This part carries a robot arm on top of its column. Datum: the column's axis.

- Column end below: 247.5 mm square, with M8 threads 18 deep at (±110, ±110), (±112.5, 0) and (0, ±112.5).
- Arm's foot above: Ø190, with a cable pad 120 wide that reaches x = 100 and carries a connector, which hangs over this part beyond it. It takes four M8 on a 170 mm circle at 45° to the axes, with 12 mm of foot under their heads, and two Ø8 dowels at (-22.5, -84) and (22.5, 84), each 10 mm deep in this part.
- An O-ring in the foot seals on this part between Ø150 and Ø157. No air may get inside it from the column.
- Customers add small fixtures round the foot with M8 screws at a pitch of 45 mm.
- J1 can twist it and J2 tilt it with 800 Nm each.
- Yearly need: 100.

The arm needs a flat, stiff seat and exact dowel holes, so I mill this from 6061-T6 plate, 285 mm square and 22.5 thick.

Eight screws go down into the column. Their heads sink into 14 mm counterbores, with 12 mm of metal under each, so fixtures can lie flat.

At worst, tilt pulls one of the arm's four screws with 800 / (2 x 0.085) = 4.7 kN, which M8 threads through the full plate hold. If friction fails, the two dowels take the twist: 800 / (2 x 0.087) = 4.6 kN each, or 92 MPa in a Ø8 pin. Their holes are 0.02 under size for a press fit.

Fourteen more M8 threads form a ring round the foot at x or y = ±112.5, with a pitch of 45 mm: they lie at ±22.5 and ±67.5 along each side. In a ring at ±90, six of the ten threads clear of the foot would lie only 100.6 mm from the axis, where a 13 mm screw head runs 0.9 mm into the foot's rim, so a thin fixture could use only the four corner threads, 180 mm apart. At ±112.5 the heads clear the foot and its pad by 8 mm or more. The two places under the connector, at (112.5, ±22.5), are left out, so that side has only two threads, 135 mm apart. Places further in are left solid, because holes there would open into the sealed foot or run under its rim. Fixture screws must end within the plate's 22.5 mm, as the column's end lies under some of them. One edge has two M6 threads at ±22.5 mm. Corners are cut by 20 mm and edges broken.

The part in CadQuery (millimetres):

```python
"""Top plate."""

import cadquery as cq

PITCH = {2.5: 0.45, 3: 0.5, 4: 0.7, 5: 0.8, 6: 1, 8: 1.25, 12: 1.75}
TAP_DRILL = {2.5: 2.05, 3: 2.5, 4: 3.3, 5: 4.2, 6: 5, 8: 6.8, 12: 10.2}
CLEAR = {2.5: 2.9, 3: 3.4, 4: 4.5, 5: 5.5, 6: 6.6, 8: 9}
PRESS = 0.02
EDGE_BREAK = 0.4
GRID = 45  # pitch of the fixture threads
HALF = GRID / 2
HEAVY_T = 22.5
COLUMN_PORTS = [(x, y) for x in (-110, 110) for y in (-110, 110)] + [(112.5, 0), (-112.5, 0), (0, 112.5), (0, -112.5)]
TOP_PLATE_W = 285
PLATE_CORNER = 20
TOP_PLATE_GRID = [p for s in (-112.5, 112.5) for t in (-1.5 * GRID, -HALF, HALF, 1.5 * GRID) for p in ((s, t), (t, s))
                  if p not in ((112.5, -HALF), (112.5, HALF))]  # a ring clear of the foot, with none under its connector
EDGE_HOLES, EDGE_HOLE_DEPTH = (-HALF, HALF), 12  # M6, in the top plate's edge
PLATE_BORE_D, PLATE_GRIP = 14, 12  # counterbores, and the metal under them
BASE_PCD = 170
BASE_DOWEL, BASE_DOWELS = (8, 20), [(-HALF, -84), (HALF, 84)]  # half in the top plate, half in the foot

plate = (
    cq.Workplane("XY")
    .box(TOP_PLATE_W, TOP_PLATE_W, HEAVY_T, centered=(True, True, False))
    .edges("|Z").chamfer(PLATE_CORNER)
    .faces("<Z or >Z").edges().chamfer(EDGE_BREAK)
)

# Holes from the top, with broken mouths except at the dowels
plate = (
    plate.faces(">Z").workplane(origin=(0, 0, HEAVY_T))
    .pushPoints(COLUMN_PORTS)
    .cskHole(PLATE_BORE_D, PLATE_BORE_D + 2 * EDGE_BREAK, 90, depth=HEAVY_T - PLATE_GRIP)
    .pushPoints(COLUMN_PORTS).hole(CLEAR[8])
    .polarArray(BASE_PCD / 2, 45, 360, 4).cskHole(8, 8 + 2 * EDGE_BREAK, 90)
    .pushPoints(TOP_PLATE_GRID).cskHole(8, 8 + 2 * EDGE_BREAK, 90)
    .pushPoints(BASE_DOWELS).hole(BASE_DOWEL[0] - PRESS, BASE_DOWEL[1] / 2)
)

# Blind threads in the edge; the drill goes three pitches deeper
edge_points = [(y, 0) for y in EDGE_HOLES]
result = (
    plate.faces("<X").workplane(origin=(0, 0, HEAVY_T / 2))
    .pushPoints(edge_points).cskHole(6, 6 + 2 * EDGE_BREAK, 90, depth=EDGE_HOLE_DEPTH)
    .pushPoints(edge_points).hole(TAP_DRILL[6], EDGE_HOLE_DEPTH + 3 * PITCH[6])
)
```
